A turning column carries a dog that pushes a loose stop along a curved channel until it meets the end. This part is the striking piece at each end of that stop.

Measured from the column's axis and the stop's middle plane:
- It is welded to the end of a steel tube, 50 mm across, whose centre line crosses the middle plane at a radius of 296 mm. The tube ends 37.5 mm from that plane.
- The channel runs from radius 268.3 to 332.9 mm and is 70.6 mm high.
- The dog is 28 mm high, with flanks 32 mm either side of its centre line, flat from about 274 to 324 mm out from the column's axis. As it pushes, that line lies 17° from the stop's middle.
- The push is 41 kN, and about 130 kN in a rare overrun.
- 1,200 a year.

The dog's flank is flat, so the struck face should lie flat on it. That sets the face at 17° to the tube's end. For a flank 32 mm off the dog's centre line, the face crosses the tube's centre line 57 mm from the middle plane, which leaves 19.5 mm of thickness there. The wedge grows from 10.3 mm at its inner edge to 28.7 mm at its outer one.

The flank bears over roughly 50 x 28 mm, so 41 kN gives about 30 MPa, and the overrun about 93. S355 takes that unhardened and welds readily.

The section is 60 x 70 mm. The height leaves 0.6 mm in the channel, and the 60 mm leaves 5 mm beside the tube on each side for the weld. With only flat faces, the wedge can be sawn from bright-drawn flat bar. Rolled bar can be 1 mm oversize, which would jam in the channel.

The model, in CadQuery:

```python
"""Stop slider. The origin is the middle of the face welded to the tube; z points away from the tube, x toward the column's axis."""

import math
import cadquery as cq


SLIDER_W, SLIDER_H, SLIDER_T, SLIDER_WEDGE = 60, 70, 19.5, 17


def make_stop_slider():
    rise = SLIDER_W / 2 * math.tan(math.radians(SLIDER_WEDGE))
    return (
        cq.Workplane("XZ")
        .polyline([
            (-SLIDER_W / 2, 0),
            (SLIDER_W / 2, 0),
            (SLIDER_W / 2, SLIDER_T - rise),
            (-SLIDER_W / 2, SLIDER_T + rise),
        ])
        .close()
        .extrude(SLIDER_H / 2, both=True)
    )


result = make_stop_slider()
```
